- Top of a six-legged motion platform. Test equipment is bolted to it and shaken.
- Size 1,000 × 1,000 mm. At least 90 M10 fixing points on a 100 mm grid from the middle; extra rows at the edge may be closer.
- It rests on three seats, 210 × 110 mm, centred 300 mm from the middle at 60°, 180° and 300° from the y axis, long side across the radius.
- Each seat has six M10 threads: at radii 260 and 340 mm, in the middle and 90 mm to each side. Two 6 mm dowels stand 10 mm proud at radius 300 mm, 65 mm to each side.
- Nothing may stand above the top face.
- Payload 200 kg. A seat may push or pull with 10.8 kN.
- Mass at most 45 kg. Dry lab. 50 a year.

The mass limit and the long flat face point to 15 mm aluminium plate: about 40 kg. It is milled from both sides, tapped and anodised.

The grid has 81 points, but 11 lie over the seats or within 30 mm of them and are left out. A further row 450 mm from the middle on each side brings the count to 106. The threads run through, 1.5 diameters deep, with small countersinks.

The 18 seat screws sit in counterbores 10.5 mm deep, so their 10 mm heads stay below the face. That leaves 4.5 mm under each head: with the pull shared evenly, 1,800 N / (π × 16 × 4.5) = 8 MPa in shear, low enough for an uneven share too.

The dowels enter blind from below, 11 mm deep, so the top stays closed. Each seat gets one 6.02 mm hole and one slot, 7 × 6.02 mm, that points at it. The slot takes up to 0.5 mm of error in the dowels' pitch and still fixes the seat's angle.

The model, in build123d:

```python
"""Table."""

import math
from build123d import *

PLATE_T = 15
LEAD_IN = 0.5
CLEAR = {3: 3.4, 4: 4.5, 5: 5.5, 6: 6.6, 8: 9, 10: 11}
COUNTERBORE = {6: (11, 6.5), 10: (17.5, 10.5)}
SEATS = (60, 180, 300)
TABLE_W, TABLE_R, GRID, GRID_N, RIM_ROW, GRID_THREAD, GRID_MOUTH = 1000, 100, 100, 9, 450, 10, 11
SEAT_R, SEAT_PITCH, SEAT_THREAD = 300, (90, 80), 10
SEAT_FREE = (120, 85)  # no grid holes this far from a seat's middle
SEAT_DOWELS, TABLE_DOWEL_DEPTH = ((65, 0), (-65, 0)), 11  # two dowels locate each seat under the table: one in a blind hole, one in a blind slot that points at it
DOWEL_FIT = 6.02
DOWEL_SLOT = 7


def sin(angle):
    return math.sin(math.radians(angle))


def cos(angle):
    return math.cos(math.radians(angle))


def tan(angle):
    return math.tan(math.radians(angle))


def turned(point, angle):
    return (point[0] * cos(angle) - point[1] * sin(angle), point[0] * sin(angle) + point[1] * cos(angle))


def chamfered(points):
    """A chain of corners; a third number on a corner is its chamfer."""
    out = []
    for k, (x, y, *size) in enumerate(points):
        if not size:
            out.append((x, y))
            continue
        for near in (points[k - 1], points[(k + 1) % len(points)]):
            far = math.dist((x, y), near[:2])
            out.append((x + (near[0] - x) * size[0] / far, y + (near[1] - y) * size[0] / far))
    return out


def outline(points, plane=Plane.XY):
    with BuildSketch(plane) as sketch:
        with BuildLine():
            Polyline(*points, close=True)
        make_face()
    return sketch.sketch


def by_radius(rows):
    return chamfered([(d / 2, *rest) for d, *rest in rows])


def section(rows):
    """The half section of a round piece, from rows of diameter, height and chamfer."""
    return outline(by_radius(rows), Plane.XZ)


def blind(d, depth, drill=None, drill_depth=None, point=140):
    """A blind hole down from z = 0: its thread or reamed length, the drilled rest and the drill's point."""
    drill, drill_depth = drill or d, drill_depth or depth
    steps = [(d, -depth), (drill, -depth)] if drill != d else []
    with BuildPart() as hole:
        revolve(section([(0, 0), (d, 0), *steps, (drill, -drill_depth), (0, -drill_depth - drill / 2 / tan(point / 2))]), Axis.Z)
    return hole.part


def lead_in(d, size=LEAD_IN):
    """The chamfer of a bore's mouth at z = 0."""
    with BuildPart() as cone:
        revolve(section([(0, 0), (d + 2 * size, 0), (d, -size), (0, -size)]), Axis.Z)
    return cone.part


FLIP = Rot(180, 0, 0)
SEAT_HOLES = [(x * SEAT_PITCH[0], y * SEAT_PITCH[1] / 2) for y in (-1, 1) for x in (-1, 0, 1)]
TABLE_SCREWS, TABLE_DOWELS, TABLE_SLOTS = [[turned((x, SEAT_R + y), seat) for seat in SEATS for x, y in holes] for holes in (SEAT_HOLES, SEAT_DOWELS[:1], SEAT_DOWELS[1:])]
GRID_LINES = [GRID * (k - GRID_N // 2) for k in range(GRID_N)]
TABLE_HOLES = [
    (x, y)
    for y in (-RIM_ROW, *GRID_LINES, RIM_ROW)
    for x in (-RIM_ROW, *GRID_LINES, RIM_ROW)
    if min(abs(x), abs(y)) < RIM_ROW and not any(abs((p := turned((x, y), -seat))[0]) < SEAT_FREE[0] and abs(p[1] - SEAT_R) < SEAT_FREE[1] for seat in SEATS)
]


def dowel_slot():
    """A blind slot along x, down from z = 0, with its lead-in."""
    with BuildPart() as slot:
        with BuildSketch():
            SlotOverall(DOWEL_SLOT, DOWEL_FIT)
        extrude(amount=-TABLE_DOWEL_DEPTH)
        with BuildSketch():
            SlotOverall(DOWEL_SLOT + 2 * LEAD_IN, DOWEL_FIT + 2 * LEAD_IN)
        extrude(amount=-LEAD_IN, taper=45)
    return slot.part


with BuildPart() as table:
    with BuildSketch():
        RectangleRounded(TABLE_W, TABLE_W, TABLE_R)
    extrude(amount=-PLATE_T)
    with Locations(*TABLE_HOLES):
        CounterSinkHole(GRID_THREAD / 2, GRID_MOUTH / 2, 2 * PLATE_T, 90)
    with Locations(*[Pos(x, y, -PLATE_T) * FLIP for x, y in TABLE_DOWELS]):
        add(blind(DOWEL_FIT, TABLE_DOWEL_DEPTH, point=118), mode=Mode.SUBTRACT)
        add(lead_in(DOWEL_FIT), mode=Mode.SUBTRACT)
    with Locations(*[Pos(x, y, -PLATE_T) * Rot(0, 0, seat) * FLIP for (x, y), seat in zip(TABLE_SLOTS, SEATS)]):
        add(dowel_slot(), mode=Mode.SUBTRACT)
    with Locations(*TABLE_SCREWS):
        CounterBoreHole(CLEAR[SEAT_THREAD] / 2, COUNTERBORE[SEAT_THREAD][0] / 2, COUNTERBORE[SEAT_THREAD][1])

result = table.part
```
